Each monkey's head, a 44.5 mm walnut ball, needs two ears that open to the front, or 3,000 ears a year. An ear's centre lies 25.5 mm from the ball's centre, and the ball has a radial hole for it, 3.1 mm across and 4.3 mm deep, 15.5° behind the line between the two centres. The ears should match the head, stand at least 10 mm out from it, and not come off when the head is picked up by them.

To match the head, the ear is walnut. It starts as a turned dome, 18 mm across and 10 mm deep, which stands about 12 mm out from the ball. A ball cutter hollows the front 4 mm deep and leaves a rim 1.3 mm wide.

The side toward the head is coped to a radius of 22.3 mm, 0.05 mm more than the ball's, so the whole curved face takes glue. A flat cut would touch the ball at one point only.

Glue alone is a poor hold for something people lift by, so a 3 mm dowel crosses the joint. Its hole in the ear, 3.1 mm across and 4.3 mm deep, continues the one in the head. At that angle it runs through the middle of the cup's wall, with about 1.1 mm of wood to the hollow and as much to the outside.

The ear is the same above and below its middle, so one shape serves both sides.

The part in OpenSCAD (millimetres):

```openscad
// Ear. A cup that opens to -z, coped at -x to lie on the head.

$fn = 96;

GLUE = 0.1;  // play of a glued peg
DOWEL_D = 3;
DOWEL_HOLE = 4.3;
DOWEL_BORE = DOWEL_D + GLUE;  // dowel is used as it is sold
HEAD_D = 44.5;
EAR_D = 18;
EAR_H = 10;
EAR_RIM = 1.3;
EAR_DISH = 4;
EAR_X = 25.5;
EAR_DOWEL = 15.5;  // degrees round the head from the rim to the dowel

// A blind hole with the drill's point, along +z.
module drill(diameter, depth) {
    point = diameter / 2 / tan(59);
    rotate_extrude()
        polygon([
            [0, 0],
            [diameter / 2, 0],
            [diameter / 2, depth],
            [0, depth + point]
        ]);
}

module dome(diameter, height) {
    r = diameter / 2;
    steps = $fn / 4;
    rotate_extrude()
        polygon(concat(
            [[0, 0], [r, 0]],
            [for (i = [0:steps]) [r * cos(90 * i / steps), height - r + r * sin(90 * i / steps)]]
        ));
}

// From the middle of the head, with +z along the dowel.
module ear_joint() {
    translate([-EAR_X, 0, 0])
        rotate([0, 90 - EAR_DOWEL, 0])
            children();
}

DISH_R = (pow(EAR_D / 2 - EAR_RIM, 2) + pow(EAR_DISH, 2)) / (2 * EAR_DISH);

module dish() {
    translate([0, 0, EAR_DISH - DISH_R]) sphere(DISH_R);
}

// A ball with its poles on z and a point at each degree.
module head() {
    r = HEAD_D / 2 + GLUE / 2;
    rotate_extrude()
        polygon([for (a = [0:180]) [r * sin(a), r * cos(a)]]);
}

difference() {
    dome(EAR_D, EAR_H);
    dish();
    ear_joint() {
        head();
        translate([0, 0, HEAD_D / 2]) drill(DOWEL_BORE, DOWEL_HOLE);
    }
}
```
